A sheet-steel hood on a bench machine is closed at both ends by 1.9 mm plates, and this part gives each M3 plate screw something to hold in. It joins the hood's 1.21 mm wall on the inside, flush with the hood's end, and puts the screw's axis 7 mm from the wall's inner face. At the tightest places a second wall stands 5.3 mm to one side of that axis, the bend between the two walls has an inside radius of 1.2 mm, and a fixed block leaves a radius of 8 mm free around the axis. It carries only the end plate and the tightening of the screw, indoors. The hood is coated after the part is in place. We need 8,000 a year.

At 8,000 a year a flat blank cut by laser is cheap and needs no tool. S235 welds readily to the hood, and the two are then coated together.

The blank is 3.04 mm thick, which gives the M3 thread about six turns without a nut. The thread is cut after welding and coating, so heat, spatter and paint cannot spoil it.

It is 9 mm wide, so its edge stays 0.8 mm from the second wall. A square foot corner would touch the inside of the bend, so both foot corners have a 0.8 mm chamfer. The part ends 3.2 mm past the screw's axis with corners of the same radius, well inside the free 8 mm. The foot is straight and lies flat on the wall for the weld.

The part in CadQuery (millimetres):

```python
"""Hood lug."""

import cadquery as cq

PLATE_M = 3
LUG_W, LUG_T, LUG_REACH, LUG_CHAMFER = 9, 3.04, 7, 0.8
LUG_TIP = 3.2  # past the screw's axis

result = (
    cq.Workplane("XY")
    .box(LUG_W, LUG_REACH + LUG_TIP, LUG_T, centered=(True, False, False))
    .translate((0, -LUG_REACH, 0))
    .edges("|Z and >Y")
    .fillet(LUG_TIP)
    .edges("|Z and <Y")
    .chamfer(LUG_CHAMFER)
    .faces(">Z")
    .workplane(origin=(0, 0, LUG_T))
    .hole(PLATE_M)
)
```
